The battery of a small aircraft lies on a smooth metal plate and must not slide when the pilot accelerates or brakes. Design what goes between them.

With the origin at the plate's centre and x lengthwise, the plate is 17.6 mm wide for |x| up to 5 mm and widens to at least 19.6 mm from |x| = 7 to 25. A slot of 17.6 × 5 mm lies lengthwise in its middle; a 15 mm strap goes through it and over the battery. Weight-saving openings begin at |x| = 12.8 on the centreline and are about 8.8 mm wide at |x| = 15.2 and 9.6 mm at 20; leave them open. Screw heads stand 2 mm high beyond |x| = 30.

The battery weighs 70 g and presses with up to 9 N. Surfaces may be wet or sooty. It has to weigh a gram or so. 400 a year.

Grip on a smooth, wet plate calls for rubber, and the small weight allowance for thin sheet: 1 mm. A laser engraves the tread and then cuts the slot and outline from the flat sheet, so no tool is needed.

The tread is two staggered grids of 1.1 mm squares turned to diamonds, at 2.35 mm pitch and 0.3 mm deep. They give water and soot somewhere to go and leave 0.7 mm of rubber beneath. Wet grip is still to be tested.

The outline is about 40 × 19 mm. Beside the slot it narrows to 16.4 mm, so it stays 0.6 mm inside the plate's edge where the strap bends round. Its ends fork round the plate's openings. The slot repeats the plate's 17.6 × 5 mm, so the strap passes straight through. The underside is flat, for adhesive.

The part in build123d (millimetres):

```python
"""Battery pad."""

import math
from build123d import *

PAD_T = 1.0
REAR_GRILLE = [(12.5, 0, 2), (15.2, 4.4, 1), (39.8, 6.3, 0.8), (37.4, 0, 1)]
PAD_SLOT_L, PAD_SLOT_W = 17.6, 5.0
PAD_QUARTER = [(10.3, 8.2, 3), (13.0, 9.0, 3), (20.2, 9.4, 0.5), (20.2, 4.8, 0.5), *REAR_GRILLE[1::-1]]
TREAD_PITCH, TREAD_PIT, TREAD_DEPTH = 2.35, 1.1, 0.3
TREAD_GRIDS = [(17, 9), (18, 8)]  # two staggered grids: columns, rows
UP = (0, 0, 1)


def rounded(corners):
    """A closed outline through corners (x, y, radius), with a tangent arc in each corner."""
    arcs = []
    for before, (x, y, radius), after in zip([corners[-1], *corners], corners, [*corners[1:], corners[0]]):
        at = Vector(x, y)
        a, b = (Vector(*before[:2]) - at).normalized(), (Vector(*after[:2]) - at).normalized()
        half = math.radians(a.get_angle(b)) / 2
        if radius:
            back = radius / math.tan(half)
            arcs.append((at + a * back, at + (a + b).normalized() * (radius / math.sin(half) - radius), at + b * back))
        elif a.cross(b).length > 1e-9:
            arcs.append((at,))
    with BuildSketch() as outline:
        with BuildLine():
            for arc, following in zip(arcs, [*arcs[1:], arcs[0]]):
                if len(arc) == 3:
                    ThreePointArc(*arc)
                if (following[0] - arc[-1]).length > 1e-6:
                    Line(arc[-1], following[0])
        make_face()
    return outline.sketch


def both_sides(half):
    return half + [(x, -y, r) for x, y, r in reversed(half) if y]


def pad_outline():
    half = [(-x, y, r) for x, y, r in reversed(PAD_QUARTER)] + PAD_QUARTER
    with BuildSketch() as outline:
        add(rounded(both_sides(half)))
        SlotOverall(PAD_SLOT_L, PAD_SLOT_W, mode=Mode.SUBTRACT)
    return outline.sketch


with BuildPart() as pad:
    extrude(pad_outline(), amount=PAD_T, dir=UP)
    with BuildSketch(Plane.XY.offset(PAD_T)):
        for columns, rows in TREAD_GRIDS:
            with GridLocations(TREAD_PITCH, TREAD_PITCH, columns, rows):
                Rectangle(TREAD_PIT, TREAD_PIT, rotation=45)
    extrude(amount=-TREAD_DEPTH, mode=Mode.SUBTRACT)

result = pad.part
```
